Backbone of a wall-hung air conditioner's indoor unit: it carries everything and guides the fan's air. In mm, x from the middle, y out from the wall, z up from the unit's lower edge.
- Wall plate: three hooks 50 wide at x 0 and ±195, shelf at z 246, lip at y 16; two tabs at x ±175 with 5 mm dimples pointing down at y 9.5.
- Fan: 96 across, axis y 88, z 130, from x -343 to 230, in rubber rings 44 x 10 at x -357, 265 and 331. Its motor, 84 across, lies between the last two, from x 278 to 318. A cap holds each ring, with screws 31 above and below the axis. All screws into this part are 3.5 x 13 tapping screws.
- Coil: screws at y 15, x -376 and 274, z 210 and 240. Its rear slab drips at y 18 to 36 from z 174.
- Drain pan: starts at y 122, rim z 87; screws at x -357 and 265, z 57.
- Eight hand-set vanes: 5 mm pins at y 98, z 30, 70 apart about x -56.5.
- Control box: screws at y 134, (x 312, z 248) and (368, 238).
- Case: 775 clear inside, and at the latches from z 2.7 to 277.3. It snaps on three latches, with slots of 17 x 7 in its top at x 0 and ±300, from y 7 to 14.
- Through the back wall: lagged pipes, 15 across at (x 371, z 66) and 18 across at (357, 82); drain hose, 19 across at (333, 69); above them two 8 mm cables and the earth wire, up to z 117. One of the cables, the mains cord, runs on behind the wall and leaves at the lower left corner, x -395 to -377.

Proof load 230 N. Damp; 200,000 a year.

Air guide, bearing seats, gutter and hanger can be one piece only if it is moulded, and 200,000 a year pays for the tool. I use HIPS with 2.4 mm walls, drawn towards the front, with slides above and below for the gutter and the vane holes.

The scroll starts 53 mm from the fan's axis, which leaves 5 mm to the wheel, and opens to 90 mm towards the outlet. Between its nose and the back wall lies the gutter for the rear slab. A chute at the right falls 54 mm over 107 mm and empties above the pan's rim.

The towers under the rubber rings are hollow from behind, to keep the walls even. Their half seats have a radius of 21 mm, so each ring is squeezed by 1 mm.

Three windows of 52 x 14 mm drop over the hooks. Their upper edges bear on 3 x 50 x 2.4 = 360 mm², so 230 N presses with only 0.6 MPa.

CAD program (CadQuery, mm):

```python
"""Chassis. The wall is y = 0 and the front lies towards -y, so the brief's y is negative here."""

import cadquery as cq
from math import cos, exp, radians, sin, tan

WALL, DRAFT = 2.4, 0.6
SLOPE = tan(radians(DRAFT))
FRONT, BEHIND = -1, 1
BOSS = 7.5
BOSS_L = 13
PILOT = 2.8
WIDTH = 780
REAR = -1
LATCH_XS, LATCH_Y, LATCH_W, LATCH_H = (-300, 0, 300), -7, 16, 1.4
FAN = (-88, 130)
CRADLE_XS, TOWER_W, TOWER_TOP, FOOT_Y, FOOT_Z = (-357, 265, 331), 22, 172, -122, 67
MOUNT_W = 10
SADDLE_R = 21
LIP_R = 19.5
CAP_SCREW = 31
BACK_Y, TRAY_Z, DUCT_X = -15, (3, 277), (-346, 233)
NOSE_ANGLE, NOSE_R, SPIRAL, LIP = 48, 53, 0.246, (-128, 14.5)
CHUTE_X, CHUTE, LEDGE = (DUCT_X[1], 257), [(BACK_Y, 148), (FOOT_Y, 94)], [(FAN[0], 90), (FOOT_Y, 88)]  # the coil stands on the chute at the right, and on a ledge at the left
COIL_SCREWS = [(x, z) for x in (-376, 274) for z in (210, 240)]
PAN_SCREWS = [(x, 57) for x in CRADLE_XS[:2]]
BOX_SCREWS = [(312, 248), (368, 238)]
HOOK_XS = (-195, 0, 195)
HOOK_W = 50
HOOK_Z = 246
HOOK_H = 10
TAB_XS = (-175, 175)
DIMPLE_Y = -9.5
RAIL_SPAN = 70
PIN_D = 5
VANES = 8
VANE_PITCH = 70
VANE_AT = (-98, 30.2)
SEAT_L = 6.8
VANE_XS = [sum(DUCT_X) / 2 + (k - (VANES - 1) / 2) * VANE_PITCH for k in range(VANES)]
BOX_AT = (339, -134, 180)


def polar(centre, radius, angle):
    return centre[0] + radius * cos(radians(angle)), centre[1] + radius * sin(radians(angle))


def scroll(angle, behind=0):
    """A point of the logarithmic spiral round the fan."""
    return polar(FAN, NOSE_R * exp(SPIRAL * radians(NOSE_ANGLE - angle)) + behind, angle)


def outline(*points):
    """A closed polygon in the side view (y, z)."""
    return cq.Workplane("YZ").polyline(list(points)).close()


def prism(side, x0, x1, way=0, root=0):
    """A side view drawn out from x0 to x1. With a way, both ends lean in by the draft from the root on."""
    if not way:
        return side.extrude(x1 - x0).translate((x0, 0, 0))
    front, rear = -200, 50
    lean_front, lean_rear = (way * SLOPE * (y - root) for y in (front, rear))
    plan = (
        cq.Workplane("XY", origin=(0, 0, -10))
        .polyline([(x0 + lean_front, front), (x1 - lean_front, front), (x1 - lean_rear, rear), (x0 + lean_rear, rear)])
        .close()
        .extrude(320)
    )
    return side.extrude(x1 - x0 + 10).translate((x0 - 5, 0, 0)).intersect(plan)


def block(x0, x1, y0, y1, z0, z1):
    return cq.Workplane("XY").box(x1 - x0, y1 - y0, z1 - z0, centered=False).translate((x0, y0, z0))


def towers(inset=0):
    """The chassis' hollow towers: three cradles, the rear gutter's chute, and the control box's seat."""
    foot = [(FOOT_Y, FOOT_Z), (FOOT_Y - 50 * SLOPE, FOOT_Z - 50), *([(FOOT_Y - 0.5, 0), (15, 0)] if inset else [(-2, 15)])]
    rear = 15 if inset else -2
    head = [(rear, TOWER_TOP + rear * SLOPE), (FAN[0], TOWER_TOP + FAN[0] * SLOPE), LEDGE[0]]
    sides = [(head + [LEDGE[1]] + foot, x - TOWER_W / 2, x + TOWER_W / 2) for x in CRADLE_XS[:2]]
    sides.append((head + [(rear, 89 - rear * SLOPE)], CRADLE_XS[2] - TOWER_W / 2, CRADLE_XS[2] + TOWER_W / 2))
    sides.append(([(rear, 148.3 + rear * SLOPE), *CHUTE] + foot, *CHUTE_X))
    sides.append(([(rear, 262 + rear * SLOPE), (BOX_AT[1], 260.5), (BOX_AT[1], 228), (rear, 226.5 - rear * SLOPE)], 300, 380))
    if not inset:
        return [prism(outline(*side), x0, x1, FRONT) for side, x0, x1 in sides]
    solids = [prism(outline(*side).offset2D(-inset, "intersection"), x0 + inset, x1 - inset, FRONT) for side, x0, x1 in sides]
    cradle = cq.Workplane("YZ", origin=(-400, *FAN)).circle(SADDLE_R + WALL).extrude(800)
    floor = block(-400, 400, -150, 30, -10, 6)
    return [s.cut(cradle).cut(floor) if k < 3 else s.cut(floor) for k, s in enumerate(solids)]


def tray(inset=0):
    face = (
        cq.Sketch()
        .rect(WIDTH - 2 * (WALL + 0.4 + inset), TRAY_Z[1] - TRAY_Z[0] - 2 * inset)
        .vertices()
        .fillet(4.5 - inset)
    )
    return cq.Workplane("XZ", origin=(0, REAR, sum(TRAY_Z) / 2)).placeSketch(face).extrude(REAR - BACK_Y - inset, taper=DRAFT)


def chassis_rooms():
    behind_scroll = (
        cq.Workplane("YZ")
        .moveTo(5, 6)
        .lineTo(LIP[0] + 1, 6.5)
        .lineTo(LIP[0] + 1, LIP[1] - 2.2)
        .lineTo(*scroll(-75, WALL))
        .threePointArc(scroll(-45, WALL), scroll(-14, WALL))
        .threePointArc(scroll(0, WALL), scroll(14.7, WALL))
        .lineTo(5, 147)
        .close()
    )
    behind = prism(behind_scroll, CRADLE_XS[0] - TOWER_W / 2 + WALL, CRADLE_XS[1] + TOWER_W / 2 - WALL, FRONT)
    web = prism(outline((10, 0), (LIP[0], 0), (LIP[0], 160), (10, 160)), -1.85, 1.85, BEHIND, LIP[0])  # either side of each tab of the wall plate, it ties the bottom rail to the scroll
    for tab in TAB_XS:
        for x in (tab - RAIL_SPAN / 2, tab + RAIL_SPAN / 2):
            behind = behind.cut(web.translate((x, 0, 0)))
    chute_head = prism(outline((10, 145), (-30, 137), (-30, 160), (10, 160)), *CHUTE_X, BEHIND, -30)  # the chute's floor and sides run on to the back wall
    return [tray(WALL), behind.cut(chute_head), *towers(WALL)]


duct = (
    cq.Workplane("YZ")
    .moveTo(*LIP)
    .lineTo(*scroll(-75))
    .threePointArc(scroll(-45), scroll(-14))
    .threePointArc(scroll(17), scroll(NOSE_ANGLE))
    .lineTo(*scroll(NOSE_ANGLE, WALL))
    .threePointArc(scroll(32, WALL), scroll(17, WALL))
    .lineTo(BACK_Y - 1.4, 149)
    .lineTo(BACK_Y, TRAY_Z[1] - 1)
    .lineTo(BACK_Y + 1, TRAY_Z[1] - 1)
    .lineTo(BACK_Y + 1, 10.8)
    .lineTo(LIP[0] + 1, LIP[1] - 2.2)
    .close()
)
kerb = [(-66, 119), (-120, 88.4), (-128, 88.5), (-128, 96.5), (-66, 128)]
kerb_side = (
    cq.Workplane("YZ")
    .polyline(kerb)
    .lineTo(*scroll(NOSE_ANGLE, 1))
    .threePointArc(scroll(24, 1), scroll(0, 1))
    .close()
)
latch = prism(
    outline((LATCH_Y, TRAY_Z[1] - 1), (LATCH_Y, TRAY_Z[1] + LATCH_H), (LATCH_Y - 1.5, TRAY_Z[1] + LATCH_H), (LATCH_Y - 6, TRAY_Z[1] - 1)),
    -LATCH_W / 2, LATCH_W / 2,
)

chassis = tray()
for tower in towers():
    chassis = chassis.union(tower)
chassis = (
    chassis
    .union(prism(duct, DUCT_X[0] - 1.8, DUCT_X[1] + 3))
    .union(prism(kerb_side, DUCT_X[1], DUCT_X[1] + 3.8, FRONT))
    .union(prism(outline(*kerb, (-51, 128.2)), 249.6, 254, FRONT))
    .union(prism(outline((-120, 95), (-128, 91), (-128, 88.5), (-120, 88.4)), DUCT_X[1] + 2, 252))
)
for room in chassis_rooms():
    chassis = chassis.cut(room)

for x in CRADLE_XS:
    chassis = chassis.cut(cq.Workplane("YZ", origin=(x - 11, *FAN)).circle(LIP_R).extrude(22))
    chassis = chassis.cut(cq.Workplane("YZ", origin=(x - MOUNT_W / 2, *FAN)).circle(SADDLE_R).extrude(MOUNT_W))
chassis = chassis.cut(block(254, 260, -130, FAN[0], FAN[1] - LIP_R, FAN[1]))

places = (
    [(x, FAN[0], FAN[1] + s * CAP_SCREW) for x in CRADLE_XS for s in (-1, 1)]
    + [(x, BACK_Y, z) for x, z in COIL_SCREWS]
    + [(x, BOX_AT[1], z) for x, z in BOX_SCREWS]
    + [(x, FOOT_Y - (FOOT_Z - z - 4) * SLOPE, z) for x, z in PAN_SCREWS]
)
pilot_r = (PILOT - 0.1) / 2
bosses = [cq.Solid.makeCone(BOSS / 2, BOSS / 2 - SLOPE * BOSS_L, BOSS_L, cq.Vector(*at), cq.Vector(0, 1, 0)) for at in places]
pilots = [cq.Solid.makeCone(pilot_r, pilot_r + SLOPE * BOSS_L, BOSS_L, cq.Vector(*at), cq.Vector(0, 1, 0)) for at in places]
chassis = (
    chassis
    .union(cq.Workplane("XY").newObject(bosses))
    .cut(cq.Workplane("XY").newObject(pilots))
    .cut(cq.Workplane("XZ", origin=(0, FOOT_Y + 1, 0)).pushPoints(PAN_SCREWS).circle(PILOT / 2).extrude(2))
)

vanes = [(x, 0) for x in VANE_XS]
chassis = chassis.union(cq.Workplane("XY", origin=(0, *VANE_AT)).pushPoints(vanes).rect(10, 10).extrude(-SEAT_L))
for x in LATCH_XS:
    chassis = chassis.union(latch.translate((x, 0, 0)))
chassis = (
    chassis
    .cut(cq.Workplane("XY", origin=(0, *VANE_AT)).pushPoints(vanes).circle(PIN_D / 2).extrude(-10))
    .cut(cq.Workplane("XY").pushPoints([(x, DIMPLE_Y) for x in TAB_XS]).circle(2.5).extrude(7))
)
for x in HOOK_XS:
    chassis = chassis.cut(block(x - HOOK_W / 2 - 1, x + HOOK_W / 2 + 1, -20, -10, HOOK_Z - HOOK_H - 4, HOOK_Z))

# pipes, hose and cord
chassis = (
    chassis
    .cut(block(318, 381, -20, -10, 52, 87))
    .cut(block(345, 381, -20, -10, 52, 121))
    .cut(block(-395, -377, -12, 5, -5, 12))
)

result = chassis
```
